- Floor of a fused switch box. It carries the switch's drive and passes the unit's weight to a support.
- Datum: x from the cover's left edge, y back from its face, z up from the floor's underside.
- Inner faces: cover y 1.5, sides x 5.5 and 394.5, back y 398. The left side's 2 mm flange covers the back to x 23.5.
- Holes for 4.8 mm tapping screws at z 12: sides y 35, 125, 215, 305; back x 100, 300.
- Nuts on the back, 16 mm over corners: x 40 and 360, z 15.5.
- A channel on top locates a 12 mm shaft end at (272, 350) and an 8 mm post at (66, 350).
- Peened tails, 5 mm: (108, 42), (274, 42), (381, 50), (381, 110), (310, 86); 3 mm: (365, 109).
- Rail rivets, 4 mm: y 145, x 55, 135, 295.
- Support tab beneath (284, 180): 471 N weight + 250 N hookstick = 721 N.
- 400 yearly.

This floor is a tray of 2 mm DC01, laser cut, bent and powder coated after welding. Three 20 mm flanges turn up against the sides and back; the front stays open for the cover. Ten 3.8 mm pilot holes in the flanges take the tapping screws, which share the support's load: 721 / 10 = 72 N each on average.

The back flange runs only from x 52 to 348. It ends 12 mm from each nut's centre, so 4 mm clear of its corners. Beside that flange the sheet stops at y 394, 2 mm short of the left side's flange.

The shaft's hole is 14 mm for a 12 mm end. That leaves 1 mm all round, so the channel alone locates the shaft and the two pieces can't fight over it. The holes for post and peened tails are only 0.1 mm over size, because these pins must stand where they are put. Powder about 0.07 mm thick would narrow them by 0.14 mm and leave them 0.04 mm too tight for their pins. So silicone plugs keep these seven holes bare while the floor is coated. The post's plug goes through the channel too, which is welded on by then. The pins' shoulders and peened heads later cover the bare steel.

CAD program (CadQuery, mm):

```python
"""Bottom wall."""

import cadquery as cq

PIN = 8
TAIL = 5
PEG_TAIL = 3
PULL_SPAN = 36  # between the pegs of a return spring
WIDTH = 400
DEPTH = 400
COVER_T = 1.5
WALL = 2
INSET = 3.5
FLANGE = 20
LEFT, RIGHT, BACK = INSET + WALL, WIDTH - INSET - WALL, DEPTH - WALL
SIDE_SCREW_Y, BACK_SCREW_X, SCREW_RISE = (35, 125, 215, 305), (100, 300), 12
COPPER = 5
TERMINAL_Y = 115
BOARD = 10
RAIL_Y = TERMINAL_Y + COPPER + BOARD
RAIL_RIVET_X = (55, 135, 295)
RAIL_RIVET_Y = 15
GUIDE_X = (108, 274)
GUIDE_Y = 42
BAIL = (272, 350)
JOURNAL = 12
CRANK = 130
TOGGLE = 76
POST = (BAIL[0] - CRANK - TOGGLE, BAIL[1])
BAR_X = 381
BAR_PEG = (365, 145)
BAR_RIVETS = [(BAR_X, 50), (BAR_X, 110), (310, 86)]
CLAMP_X = (40, WIDTH - 40)


def holes(d, points, plane="XY"):
    """Cutters for through holes, square to the plane."""
    return cq.Workplane(plane).pushPoints(points).circle(d / 2).extrude(WIDTH, both=True)


def end_wall():
    """Outer face on z = 0, three flanges upward."""
    rear = BACK - 2 * WALL
    channel = (
        cq.Workplane("XY")
        .box(RIGHT - LEFT, rear - COVER_T, FLANGE, centered=False)
        .translate((LEFT, COVER_T, 0))
        .edges("|Y and <Z")
        .fillet(2 * WALL)
        .faces(">Z or |Y")
        .shell(-WALL)
    )
    x0, x1 = CLAMP_X[0] + 12, CLAMP_X[1] - 12
    back = (
        cq.Workplane("XY")
        .box(x1 - x0, BACK - (rear - 10), FLANGE, centered=False)
        .translate((x0, rear - 10, 0))
        .edges(">Y and <Z")
        .fillet(2 * WALL)
        .faces(">Z or <Y or |X")
        .shell(-WALL)
    )
    return (
        channel.union(back)
        .cut(holes(3.8, [(y, SCREW_RISE) for y in SIDE_SCREW_Y], "YZ"))
        .cut(holes(3.8, [(x, SCREW_RISE) for x in BACK_SCREW_X], "XZ"))
    )


result = (
    end_wall()
    .cut(holes(4.2, [(x, RAIL_Y + RAIL_RIVET_Y) for x in RAIL_RIVET_X]))
    .cut(holes(JOURNAL + 2, [BAIL]))
    # the holes below are plugged while the floor is coated
    .cut(holes(PIN + 0.1, [POST]))
    .cut(holes(TAIL + 0.1, [(x, GUIDE_Y) for x in GUIDE_X] + BAR_RIVETS))
    .cut(holes(PEG_TAIL + 0.1, [(BAR_PEG[0], BAR_PEG[1] - PULL_SPAN)]))
)
```
